- Couples a small air gripper to the shaft of a turning wrist, end to end.
- Datum: common axis of the two shanks, in mm.
- Both shanks are plain, 12 across and 15 long; one enters from above, the other from below. The wrist's spacer sleeve and the gripper body lie against the two end faces.
- The gripper must come off for repair without losing the wrist's setting, and its angle must be free to choose.
- Loads: 1.2 N m torque and 15 N m bending, with stops at both ends of every motion.
- It hangs at the end of a fast arm, so grams count. 300 a year.

Two plain shanks at any angle call for friction, not keys. The point is to release one without the other, so this is a double clamp. A vertical slit opens the bore, and a crosswise slit at half height splits the front into two pairs of jaws, each with its own M5 screw. The back, behind the crosswise slit, stays solid and joins them.

With 5 kN from a screw, friction of 0.15 on a 12 mm shank holds 0.15 × 5,000 × 12 = 9 N m, over seven times the torque.

The height is 31 mm, so the shanks leave 1 mm between them and cannot meet before the end faces seat. The weak place is the solid back at the crosswise slit; 15 N m gives about 20 MPa there, easy for 6061-T6.

The block is 26 × 42 mm, milled from bar. The screw heads are sunk 5 mm, and both ends of the bore have lead-ins.

CAD program (FreeCAD, mm):

```python
"""Gripper clamp."""

import FreeCAD as App
import Part
from FreeCAD import Vector

X = Vector(1, 0, 0)
Z = Vector(0, 0, 1)
LEAD = 0.5  # lead-in chamfer of bores and shaft ends
CLEAR = {3: 3.4, 4: 4.5, 5: 5.5, 6: 6.6, 8: 9, 10: 11, 12: 14}
SINK = {3: 6.5, 4: 8, 5: 10, 6: 11, 8: 15, 10: 18}
SHANK_D = 12
CLAMP_H = 31
CLAMP_Y = (-14, 28)
CLAMP_SCREW_Y = 17
GRIP_T = 26


def around(middle, size):
    return middle - size / 2, middle + size / 2


def block(xs, ys, zs):
    return Part.makeBox(xs[1] - xs[0], ys[1] - ys[0], zs[1] - zs[0], Vector(xs[0], ys[0], zs[0]))


def holes(points, way, d, depth):
    return [Part.makeCylinder(d / 2, depth, p, way) for p in points]


def sunk(points, way, size, sink, depth):
    """Counterbored clearance holes for socket screws."""
    return holes(points, way, CLEAR[size], depth) + holes(points, way, SINK[size], sink)


CLAMP_SCREWS_Z = (CLAMP_H / 4, CLAMP_H * 3 / 4)
CLAMP_SLIT = 1.5

clamp = block(around(0, GRIP_T), CLAMP_Y, (0, CLAMP_H))
upright = [e for e in clamp.Edges if e.BoundBox.ZLength > CLAMP_H / 2]
clamp = clamp.makeFillet(2, upright)

# shank bore with a lead-in at both ends, its seam turned into the slit
r = SHANK_D / 2
bore = Part.makeCylinder(r, CLAMP_H).fuse([
    Part.makeCone(r + LEAD, r, LEAD),
    Part.makeCone(r, r + LEAD, LEAD, Vector(0, 0, CLAMP_H - LEAD)),
]).removeSplitter()
clamp = clamp.cut(bore.rotated(Vector(0, 0, 0), Z, 90))

clamp = clamp.cut(block(around(0, CLAMP_SLIT), (0, CLAMP_Y[1]), (0, CLAMP_H)))
clamp = clamp.cut(block(around(0, GRIP_T), (3, CLAMP_Y[1]), around(CLAMP_H / 2, CLAMP_SLIT)))

screws = sunk([Vector(-GRIP_T / 2, CLAMP_SCREW_Y, z) for z in CLAMP_SCREWS_Z], X, 5, 5, GRIP_T / 2)
screws += holes([Vector(0, CLAMP_SCREW_Y, z) for z in CLAMP_SCREWS_Z], X, 5, GRIP_T / 2)
for screw in screws:
    clamp = clamp.cut(screw)

result = clamp.removeSplitter()
Part.show(result)
```
